This piece carries the moving end of a cable chain on the side of a cutting machine's gantry, and guides its leads inward. Positions are along the bed from the beam's centre line (forward positive), with heights from the floor and widths outward from the gantry's side plate. The plate has M4 nuts at (-125, 950), (-60, 990), (-60, 885) and (40, 885), a 48 x 62 lead window centred at (-115, 1001) with a raised rim 3 mm wide, and a protruding 7.6 mm screw head at (-151, 930). The chain is 155 wide, centred 110 out. It sits on a 120 x 40 tube whose underside is at 865 and which runs from -300 to -150. The chain ends at -252, and its screws into the tube are at -277. Some leads must pass inward at 1017. The load is an estimated 150 N; 120 a year.

The leads need a trough and the chain a floor, so I fold a U channel from 3 mm DC01, 335 mm long and 195 mm wide. The chain ends 17 mm behind the channel. Measured from the chain's line, the channel leaves 29.5 mm inside on the inner side and 4.5 on the outer one. The floor's top is at 865, right under the chain's tube.

The outer wall is 188 mm high and hides the leads. The inner wall stops at 1014, so leads can cross it at 1017 without a climb. Toward the front both walls are cut to one slope, which ends at 910.

Round the window the inner wall has a notch 56 mm wide, open at the top and 4 mm clear of the window's edges, so it clears the rim. An 11 mm hole clears the screw head, and the wall lies flat on the plate.

The load's moment is 150 x 110 = 16.5 N m. The wall bears on the plate from 868 up, where its bend ends. Over the 122 mm from there to the top screw, that pulls with 135 N. The load also hangs 226 mm behind the middle of the four screws, and turns the bracket on the plate with 150 x 226 = 33.9 N m. With its share of the load itself, the rearmost screw takes about 155 N across from that. One M4 carries either easily.

The model, in OpenSCAD:

```openscad
/* Y chain bracket. x runs forward from the beam's centre line and z up from the floor; y runs outward from the machine's middle, with the side plate's face at 1005. */

$fn = 96;

HEAVY_SHEET = 3;
HOUSING_X = [-162, 186];
X_TRAY_Z = 1017;
WINDOW_AT = [-115, 1001];
WINDOW = [48, 62, 10];  // from the Y chain into the right housing: width, height and corner
WEDGE_X = [-235, 100];
WEDGE_Y = [1005, 1200];
WEDGE_Z = [862, 1050];
WEDGE_KNEE = -100;
WEDGE_NOSE = 910;
CLEARANCE = 4.5;  // M4
HEAD_ROOM = 11;
SIDE_SCREW = [HOUSING_X[0] + 11, 930];  // x, z
WEDGE_SCREWS = [[-125, 950], [-60, 990], [-60, 885], [40, 885]];  // x, z

inner = WEDGE_Y[0];
outer = WEDGE_Y[1];
low = WEDGE_Z[0];
top = WEDGE_Z[1];
eps = 0.01;

// Extrudes a sketch along x (drawn in y, z)
module pull_x(span) {
    translate([span[0], 0, 0])
        rotate([90, 0, 90])
            linear_extrude(span[1] - span[0])
                children();
}

// Extrudes a sketch along y (drawn in x, z)
module pull_y(span) {
    translate([0, span[1], 0])
        rotate([90, 0, 0])
            linear_extrude(span[1] - span[0])
                children();
}

// The bracket's filled section, set in from its outside, with round bottom corners
module trough(inset, height) {
    bend = 2 * HEAVY_SHEET;
    hull() {
        for (y = [inner + bend, outer - bend])
            translate([y, low + bend])
                circle(bend - inset);
        translate([inner + inset, height - 1])
            square([outer - inner - 2 * inset, 1]);
    }
}

// Section of the folded sheet; the inside radius is the sheet's thickness
module folded() {
    difference() {
        trough(0, top);
        trough(HEAVY_SHEET, top + 1);
        translate([inner - 1, X_TRAY_Z - HEAVY_SHEET])
            square([HEAVY_SHEET + 2, top - X_TRAY_Z + HEAVY_SHEET + 1]);
    }
}

// A cable port of a width, height and corner radius, grown by a distance
module opening(size, at, grown = 0) {
    translate(at)
        offset(r = size[2] + grown)
            square([size[0] - 2 * size[2], size[1] - 2 * size[2]], center = true);
}

// All that lies above the slope from the knee to the nose
module above_slope() {
    slope = (top - WEDGE_NOSE) / (WEDGE_X[1] - WEDGE_KNEE);
    polygon([
        [WEDGE_X[1] + 1, WEDGE_NOSE - slope],
        [WEDGE_X[1] + 1, top + 1],
        [WEDGE_KNEE - 1 / slope, top + 1]
    ]);
}

difference() {
    pull_x(WEDGE_X) folded();
    pull_y([inner - 1, outer + 1]) above_slope();
    pull_y([inner - eps, inner + HEAVY_SHEET + eps]) {
        opening(WINDOW, WINDOW_AT, 4);
        translate(SIDE_SCREW) circle(d = HEAD_ROOM);  // room for a screw's head
        for (at = WEDGE_SCREWS)
            translate(at) circle(d = CLEARANCE);
    }
}
```
